Please close the rear of the toy robot's head, and give it its rear bearing there. Volume is 20,000 a year; the face shows, so it will be printed.

Positions are from the head's centre, x to the robot's left, z up, in mm. The shell in front measures 53 x 44 outside with 11 mm corners, and its tabs reach 3 back:
- top: 11 wide, z = 18 to 22, on the centre line
- bottom: two, each 5 wide, at x = ±7, z = -22 to -18
- cheeks: 7.5 high at z = 0, in the outer 1 of the width

The neck's square trunnion, 3 x 3, carries the head at (0, -15.5), and the head rocks 13 degrees each way on it. A lever that drives this motion is screwed on behind with 2.2 screws at (-13, -9.5) and (-13, -4). A stalled drive pushes it up with 13 N.

Bearing, lever and shell all meet in this plane, so a plain plate does the work: 3 mm plywood, printed on its rear face and laser cut to 53 x 44 mm with 10 mm corners.

Five edge notches take the shell's tabs. Each is 0.1 mm shorter than its tab and grips it by the ends, so the plate presses on without screws or glue. The notches are as deep as the tabs, and the outline closes flush, except at the four corners: they are 1 mm tighter than the shell's, so the plate stands up to 0.4 mm proud there.

The trunnion's diagonal is 4.2 mm, so a round 4.6 mm hole lets it rock. Below the hole, 4.2 mm of wood remains to the edge.

The lever's two screws bite in drilled 1.6 mm pilots. They stand one above the other, in line with the drive's push, so each takes about half of the 13 N along the plate. I leave the plate without windows, because it is the visible cover and also the part that the drive pushes on.

CAD program (FreeCAD, mm):

```python
"""Head back, drawn flat from the head's centre: y is the height, and the printed rear face lies at z = 0, with z pointing forward."""

import FreeCAD as App
import Part
from FreeCAD import Vector

PLY = 3  # the sheet is bought sanded to 2.9 to 3.0; slots are this wide, and grip a tab by its cut ends only
GRIP = 0.1  # a tab is this much longer than its slot; the kerf is set on a gauge for each batch
PILOT = 1.6
HEAD_W, HEAD_H, HEAD_R, HEAD_Z = 53, 44, 10, 97
WRAP_T = 1
TOP_TAB = 11
SIDE_TAB = 7.5
BOTTOM_TAB, BOTTOM_TAB_X = 5, 7
PIVOT_Z = 81.5
PIVOT_HOLE = 4.6
HEAD_PIN = (-13, -7.7)  # from the pivot
LEVER_SCREW_Z = (6, 11.5)


def patch(xs, ys):
    """A block between two x and two y, as thick as the sheet."""
    w, h = abs(xs[1] - xs[0]), abs(ys[1] - ys[0])
    return Part.makeBox(w, h, PLY, Vector(min(xs), min(ys), 0))


def about(middle, width):
    return (middle - width / 2, middle + width / 2)


def tight(span):
    """The slot that grips a tab of this span."""
    return about(sum(span) / 2, abs(span[1] - span[0]) - GRIP)


LEVER_SCREWS = [(HEAD_PIN[0], z) for z in LEVER_SCREW_Z]
CROWN_TAB, CHEEK_TAB = about(0, TOP_TAB), about(0, SIDE_TAB)
CHIN_TABS = [about(s * BOTTOM_TAB_X, BOTTOM_TAB) for s in (-1, 1)]


def head_end():
    """The outline, with the notches for the shell's tabs and the trunnion's hole."""
    x, z = HEAD_W / 2, HEAD_H / 2
    plate = patch((-x, x), (-z, z))
    corners = [e for e in plate.Edges if e.BoundBox.ZLength > PLY / 2]
    plate = plate.makeFillet(HEAD_R, corners)
    cuts = [patch(tight(CROWN_TAB), (z - WRAP_T - PLY, z))]
    for s, span in zip((-1, 1), CHIN_TABS):
        cuts.append(patch(tight(span), (-z, WRAP_T + PLY - z)))
        cuts.append(patch((s * (x - WRAP_T), s * x), tight(CHEEK_TAB)))
    cuts.append(Part.makeCylinder(PIVOT_HOLE / 2, PLY, Vector(0, PIVOT_Z - HEAD_Z, 0)))
    return plate.cut(cuts)


part = head_end()
part = part.cut([Part.makeCylinder(PILOT / 2, PLY, Vector(x, z + PIVOT_Z - HEAD_Z, 0)) for x, z in LEVER_SCREWS])

result = part.removeSplitter()
Part.show(result)
```
